Our hoisting belt is polyester, 50 mm wide and 2 mm thick. Its lower end goes round a 20 mm pin and is sewn back on itself, and the seam carries the load. Just above the loop, 98 mm over the pin, two identical pieces squeeze the doubled belt so that the seam can't start to peel open. Design that piece.

At a peak pull of 3,700 N the two layers try to part with about 250 N each. The two are drawn together beside the belt, not through it, with about 5 kN at each edge. The clamp rides up and down with the belt indoors, with free space all round it. Two per machine, 60 a year.

Two M8 screws, one beside each edge of the belt, are enough. With 9 mm holes 62 mm apart there is 53 mm between the hole edges, so the 50 mm belt has 1.5 mm on each side and can't rub on a thread.

The tightening, not the belt, loads the bar. Each screw's 5 kN acts 31 mm from the middle and the belt pushes back at 12.5 mm on average, so the bending is 5,000 x 18.5 = 92 N m. In a bar 30 mm wide and 15 mm thick, with its edges rounded, that is 84 MPa. At 8 mm thick it would be 300 MPa, and mild steel would stay bent and let go of the belt's middle.

The bar is laser-cut from S235 plate, drilled, rounded and painted, 110 mm long with 4 mm corners. It is symmetrical, so the same piece serves front and back.

Square long edges wouldn't be safe for the belt. Just below the bar each layer carries half the pull and turns outward by about 8 degrees over the lower edge, which would cut into the polyester. So the edges of both faces have a 2 mm radius all round, as much as the belt is thick, and are made smooth before painting.

CAD program (OpenSCAD, mm):

```openscad
// Belt grip.

$fn = 96;

CLEAR_8 = 9;
GRIP_L = 110;
GRIP_H = 30;
GRIP_T = 15;
GRIP_SCREWS = 62;
GRIP_EDGE = 2;  // as much as the belt is thick
GRIP_CORNER = 4;
eps = 0.01;


// A round post of radius r, with its top and bottom rims rounded by edge.
module post(r, h, edge) {
    rotate_extrude()
        hull() {
            square([r - edge, h]);
            for (z = [edge, h - edge])
                translate([r - edge, z]) circle(edge);
        }
}

// A block on z = 0, with corners of radius r and rounded rims.
module slab(size, r, edge) {
    hull()
        for (x = [-1, 1], y = [-1, 1])
            translate([x * (size.x / 2 - r), y * (size.y / 2 - r), 0])
                post(r, size.z, edge);
}

// Holes through a plate that lies on z = 0.
module pierce(d, points, thickness) {
    for (p = points)
        translate([p.x, p.y, -eps])
            cylinder(d = d, h = thickness + 2 * eps);
}


difference() {
    // the loaded belt turns over the lower edge; smooth before painting
    slab([GRIP_L, GRIP_H, GRIP_T], GRIP_CORNER, GRIP_EDGE);
    pierce(CLEAR_8, [for (side = [-1, 1]) [side * GRIP_SCREWS / 2, 0]], GRIP_T);
}
```
